Nothing as large as an M3 nut or screw head, both 5.5 mm wide, may fall from a process chamber into the vacuum pump below it, yet the gas has to pass as freely as possible. The guard lies in a 213.2 mm recess on a frame with a 204.8 mm opening, a 14 mm hub and six radial ribs 4 mm wide; an M4 screw holds it at the hub, and a snap ring covers everything outside 211.2 mm. An air inrush presses on it with 150 N toward a rotor 9.5 mm below the frame's top face, chlorine and fluorine gases flow through it, and 600 are needed a year.

The holes are 5.2 mm, because the smallest thing to stop is 5.5 mm wide. A nut on edge is no narrower.

Every web costs pumping speed. The holes stand in a triangular pattern at 5.7 mm pitch, which leaves webs of 0.5 mm and about 75% of the patterned area open: 0.907 × (5.2/5.7)². The sheet is only 0.4 mm thick, a thirteenth of the hole diameter, so few molecules strike a hole's wall.

Stainless 304 withstands the gas, and punching makes the many equal holes; the webs are slightly wider than the sheet is thick. The frame's ribs carry the inrush load, but the sheet's sag between them has to be tested.

The disc is 212.8 mm across, 0.2 mm clear of the recess all round. A plain rim at least 2.4 mm wide takes the snap ring. The middle hole takes the M4 screw, and the sheet round it is left plain for the head.

CAD program (FreeCAD, mm):

```python
"""Inlet screen."""

import FreeCAD as App
import Part
from FreeCAD import Vector
from math import hypot, sqrt

INLET_RECESS_R = 106.6
SCREEN_R = INLET_RECESS_R - 0.2
SCREEN_T = 0.4
MESH_PITCH = 5.7
MESH_D = 5.2
FRAME_R = 102.4
FRAME_HUB_R = 7


def mesh_centres():
    """The middle opening takes the screw, with plain sheet round it."""
    n = int(FRAME_R / MESH_PITCH) + 4
    grid = [(MESH_PITCH * (i + j % 2 / 2), MESH_PITCH * j * sqrt(3) / 2) for j in range(-n, n + 1) for i in range(-n, n + 1)]
    return [(x, y) for x, y in grid if FRAME_HUB_R < hypot(x, y) < FRAME_R - 1 or x == y == 0]


holes = [Part.Wire(Part.makeCircle(MESH_D / 2, Vector(x, y, 0))) for x, y in mesh_centres()]
outline = Part.Wire(Part.makeCircle(SCREEN_R))
screen = Part.makeFace([outline] + holes, "Part::FaceMakerBullseye").extrude(Vector(0, 0, SCREEN_T))

result = screen
Part.show(result)
```
